Students should see a drone's electronics while a cover keeps grass and fingers off them. With z = 0 at the cover's lower rim, a 148 mm round plate lies at 9 to 10.5 mm, and the board stack rises to 61 mm at 30 mm radius; the corners of its shield reach 44 mm radius at 46 mm. Six 10 mm wide arms leave every 60 degrees from 30 degrees, and the wires on them reach 12.6 mm. The cover fastens to three blocks at 70, 190 and 310 degrees, with M3 threads 5 mm up; their faces stand 75.2 mm from the axis and lean inward 3 degrees. The boards give off heat, the whole may rise to 100 mm, and it comes off for service. 300 a year.

The cover must be clear, light and tough, and 300 a year suits vacuum forming in PETG over a single tool. The skirt leans 3 degrees, which matches the blocks and lets the shell lift off the tool.

The wall is 0.9 mm. The rim is 153 mm across, which clears the round plate by about 1 mm. Above an 18 mm skirt the shell closes in as a cone to a height of 76 mm and passes the top of the stack and the shield's corners with about 4 mm to spare. Radii of 24 mm at the shoulder and 10 mm at the crown help the sheet to draw evenly.

Six notches, 25 mm wide and 14 mm high, clear the arms and wires and let air in beside them. Warm air leaves by six 10 mm holes on a 26 mm circle in the crown. A single 24 mm hole would let a finger through to the boards; the six keep fingers out and have as much area, 471 against 452 mm². The three screw holes are 3.6 mm, to allow for scatter in the formed shell.

The model, in FreeCAD:

```python
"""Dome."""

import math

import FreeCAD as App
import Part
from FreeCAD import Vector

DOME_D = 153
DOME_H = 76
DOME_T = 0.9
DOME_DRAFT = 3
SKIRT_H, CROWN_D, SHOULDER_R, CROWN_R = 18, 48, 24, 10
DOME_VENT, DOME_VENT_R = 10, 13  # six holes, each too small for a finger
NOTCH_W, NOTCH_H = 25, 14
DOME_SCREWS, DOME_SCREW_Z, DOME_HOLE = (310, 70, 190), 5, 3.6
SKIRT_R = DOME_D / 2 - DOME_SCREW_Z * math.tan(math.radians(DOME_DRAFT))


def corner_arc(before, corner, after, radius):
    """The arc that rounds a corner between two straight lines."""
    u = (before - corner).normalize()
    v = (after - corner).normalize()
    half = u.getAngle(v) / 2
    reach = radius / math.tan(half)
    middle = corner + (u + v).normalize() * (radius / math.sin(half) - radius)
    return Part.Arc(corner + u * reach, middle, corner + v * reach).toShape()


def dome_section(inset, below=0):
    """Half the dome's section, inset from its outer face and carried on below the rim."""
    draft = math.radians(DOME_DRAFT)
    shoulder = DOME_D / 2 - SKIRT_H * math.tan(draft)
    cone = math.atan2(shoulder - CROWN_D / 2, DOME_H - SKIRT_H)
    mitre = inset / math.cos((cone - draft) / 2)
    foot = Vector(0, 0, -below)
    rim = Vector(DOME_D / 2 - inset / math.cos(draft) + below * math.tan(draft), 0, -below)
    bend = Vector(shoulder - mitre * math.cos((cone + draft) / 2), 0,
                  SKIRT_H - mitre * math.sin((cone + draft) / 2))
    crown = Vector(CROWN_D / 2 - inset * math.tan(math.radians(45) - cone / 2), 0, DOME_H - inset)
    top = Vector(0, 0, DOME_H - inset)
    lower = corner_arc(rim, bend, crown, SHOULDER_R - inset)
    upper = corner_arc(bend, crown, top, CROWN_R - inset)
    lower_start, lower_end = lower.valueAt(lower.FirstParameter), lower.valueAt(lower.LastParameter)
    upper_start, upper_end = upper.valueAt(upper.FirstParameter), upper.valueAt(upper.LastParameter)
    return Part.Face(Part.Wire([
        Part.LineSegment(foot, rim).toShape(),
        Part.LineSegment(rim, lower_start).toShape(),
        lower,
        Part.LineSegment(lower_end, upper_start).toShape(),
        upper,
        Part.LineSegment(upper_end, top).toShape(),
        Part.LineSegment(top, foot).toShape(),
    ]))


def skirt_place(angle):
    """On the skirt's outer face at a screw, z pointing outward."""
    return (App.Placement(Vector(0, 0, 0), App.Rotation(Vector(0, 0, 1), angle))
            * App.Placement(Vector(SKIRT_R, 0, DOME_SCREW_Z),
                            App.Rotation(Vector(0, 1, 0), 90 - DOME_DRAFT)))


origin, axis = Vector(0, 0, 0), Vector(0, 0, 1)
shoulder = DOME_D / 2 - SKIRT_H * math.tan(math.radians(DOME_DRAFT))
dome = dome_section(0).revolve(origin, axis, 360)
dome = dome.cut(dome_section(DOME_T).revolve(origin, axis, 360))

vent = Part.makeCylinder(DOME_VENT / 2, 2 * DOME_H, Vector(DOME_VENT_R, 0, 0))
notch = Part.makeBox(12, NOTCH_W, 2 * NOTCH_H, Vector(shoulder - 6, -NOTCH_W / 2, -NOTCH_H))
screw = Part.makeCylinder(DOME_HOLE / 2, 6, Vector(0, 0, -3))
cuts = [vent.rotated(origin, axis, 60 * i) for i in range(6)]
cuts += [notch.rotated(origin, axis, 30 + 60 * i) for i in range(6)]
cuts += [screw.transformed(skirt_place(a).toMatrix()) for a in DOME_SCREWS]

result = dome.cut(cuts).removeSplitter()
Part.show(result)
```
